It closes the far end of a slide's rail, and carries a limit switch and a stop peg that may take 155 N from the carriage. Take the rail's end face, its underside and its centre plane as datums. The rail has two 10-32 threads, 11.43 mm either side and 10.5 mm up. The peg's 3.06 mm shank, 5.2 mm long, goes in 14.7 mm to the switch side and 26.3 mm up. The switch is 9.5 mm deep, 13.3 mm high and 5.3 mm thick, with two 2.2 mm posts, 2 mm long, 8.3 mm apart and 3.5 mm behind its face; it sits at the outer edge, centred 18.9 mm up, its face flush with the rail's end. Two 1 mm wires arrive in the rail's lower channel, 5.5 mm to that side and 4 mm up. The plate should also bolt upright to a carriage with 6-32 threads 40.64 or 18.54 mm apart. Payloads sweep over at 31 mm. Build 800 each year.

Pockets, holes and a curved groove in one small block suit milling from 6061-T6 flat bar; it is then anodised black.

The plate is 46.5 mm wide and 10.2 mm thick, deep enough for the switch. It reaches from 1.7 to 28.8 mm, clear of bench and payload. A blow on the peg tips it about its lower edge: 155 × 24.3 / 8.5 = 443 N, shared by two 10-32 button head screws. Their heads sink into counterbores 2.8 mm deep.

The switch lies in a pocket open to the side, where two holes take its posts, so it can be changed from outside. The wires pass through a notch under the plate, then follow a groove 2.5 mm wide and 3.5 mm deep in the outer face. The groove curves round one screw head to the pocket, which keeps the wires below the surface.

Two pairs of 3.65 mm holes, 40.64 and 18.54 mm apart, let the plate bolt to a carriage by either pair.

The part in build123d (millimetres):

```python
"""End plate."""

import math
from build123d import *

PATTERN_L, PATTERN_W = 40.64, 18.54  # hole pattern of the slide family
PATTERN_HOLE = 3.65  # clears a 6-32 bolt
DRILL_POINT = 140  # point angle of the drill, which goes right through here
LEAD_IN = 0.3  # chamfer at the mouth of the peg's hole
END_SCREW_Y, END_SCREW_Z = 11.43, 10.5
PLATE_W, PLATE_Z0 = 46.5, 1.7
END_T, END_Z1 = 10.2, 28.8
END_HOLE_Z0, END_HOLE_Z1 = 8.6, 20.8
END_CLEAR, END_HEAD_ROOM, END_HEAD_DEEP = 5.1, 9.5, 2.8
NOTCH_Y, NOTCH_W, NOTCH_Z = -5, 4.4, 5.8  # wires pass under the plate here
WIRE_WAY_W, WIRE_WAY_R, WIRE_WAY_DEEP = 2.5, 6.85, 3.5
WIRE_WAY_TURN, WIRE_WAY_RUN = 115, 6  # the groove leaves its arc at this angle and runs on to the switch
EDGE = 0.3
SWITCH_H = 13.3
SWITCH_T = 5.3
SWITCH_PLAY = 0.1
SWITCH_Y = SWITCH_T - PLATE_W / 2  # floor of its pocket
SWITCH_Z_END = 18.9
POST_X = 3.5
POST_PITCH = 8.3
POST_HOLE, POST_DEEP = 2.4, 2.4  # the posts take the push; silicone adhesive keeps the switch in, and lets it be changed
STOP_HOLE = 3
STOP_Y = -14.7
STOP_Z_END = 26.3
BOTH = (-1, 1)
DOWN = (Align.CENTER, Align.CENTER, Align.MAX)


def facing(origin, normal):
    """A work plane at a point of a face, with the face's outward normal."""
    return Plane(origin=origin, z_dir=normal)


def drilled(d, depth, point=DRILL_POINT, mouth=0.0, thread=None):
    """What a drill takes out below z = 0. mouth: its chamfer; thread: diameter and depth of a tapped length."""
    r = d / 2
    top = thread[0] / 2 if thread else r
    rim = [(top + mouth, 0), (top, -mouth)] if mouth else [(top, 0)]
    step = [(top, -thread[1]), (r, -thread[1])] if thread else []
    with BuildPart(mode=Mode.PRIVATE) as hole:
        with BuildSketch(Plane.XZ):
            Polygon((0, 0), (0, -depth - r / math.tan(math.radians(point / 2))), (r, -depth), *step[::-1], *rim[::-1], align=None)
        revolve(axis=Axis.Z)
    return hole.part


def wire_way():
    """The middle of the groove in the end plate, as (y, z): foot, start and end of the arc, and its end at the switch."""
    turn = math.radians(WIRE_WAY_TURN)
    start = (WIRE_WAY_R - END_SCREW_Y, END_SCREW_Z)
    end = (WIRE_WAY_R * math.cos(turn) - END_SCREW_Y, END_SCREW_Z + WIRE_WAY_R * math.sin(turn))
    return (start[0], PLATE_Z0), start, end, (end[0] - WIRE_WAY_RUN * math.sin(turn), end[1] + WIRE_WAY_RUN * math.cos(turn))


foot, start, end, switch = wire_way()
with BuildPart() as plate:
    with Locations((0, 0, PLATE_Z0)):
        Box(END_T, PLATE_W, END_Z1 - PLATE_Z0, align=(Align.MIN, Align.CENTER, Align.MIN))
    chamfer(plate.edges().group_by(Axis.X)[0] + plate.edges().group_by(Axis.X)[-1], EDGE)
    with BuildSketch(Plane.YZ):
        with Locations((SWITCH_Y, SWITCH_Z_END)):
            Rectangle(SWITCH_T, SWITCH_H + 2 * SWITCH_PLAY, align=(Align.MAX, Align.CENTER))
        with Locations((NOTCH_Y, 0)):
            SlotOverall(2 * NOTCH_Z, NOTCH_W, rotation=90)
        with Locations(*[(s * y / 2, z) for s in BOTH for y, z in ((PATTERN_L, END_HOLE_Z0), (PATTERN_W, END_HOLE_Z1))]):
            Circle(PATTERN_HOLE / 2)  # either pair mates with another slide's carriage
    extrude(amount=END_T, mode=Mode.SUBTRACT)
    with Locations(facing((0, STOP_Y, STOP_Z_END), (-1, 0, 0))):
        add(drilled(STOP_HOLE, END_T, mouth=LEAD_IN), mode=Mode.SUBTRACT)
    with BuildSketch(Plane.YZ.offset(END_T)):
        with BuildLine() as way:
            Line(foot, start)
            RadiusArc(start, end, -WIRE_WAY_R)
            Line(end, switch)
        SlotArc(way.wire(), WIRE_WAY_W)
    extrude(amount=-WIRE_WAY_DEEP, mode=Mode.SUBTRACT)
    with Locations(*[facing((END_T, s * END_SCREW_Y, END_SCREW_Z), (1, 0, 0)) for s in BOTH]):
        CounterBoreHole(END_CLEAR / 2, END_HEAD_ROOM / 2, END_HEAD_DEEP)
    with Locations(*[facing((POST_X, SWITCH_Y, SWITCH_Z_END + s * POST_PITCH / 2), (0, -1, 0)) for s in BOTH]):
        Cylinder(POST_HOLE / 2, POST_DEEP, align=DOWN, mode=Mode.SUBTRACT)

result = plate.part
```
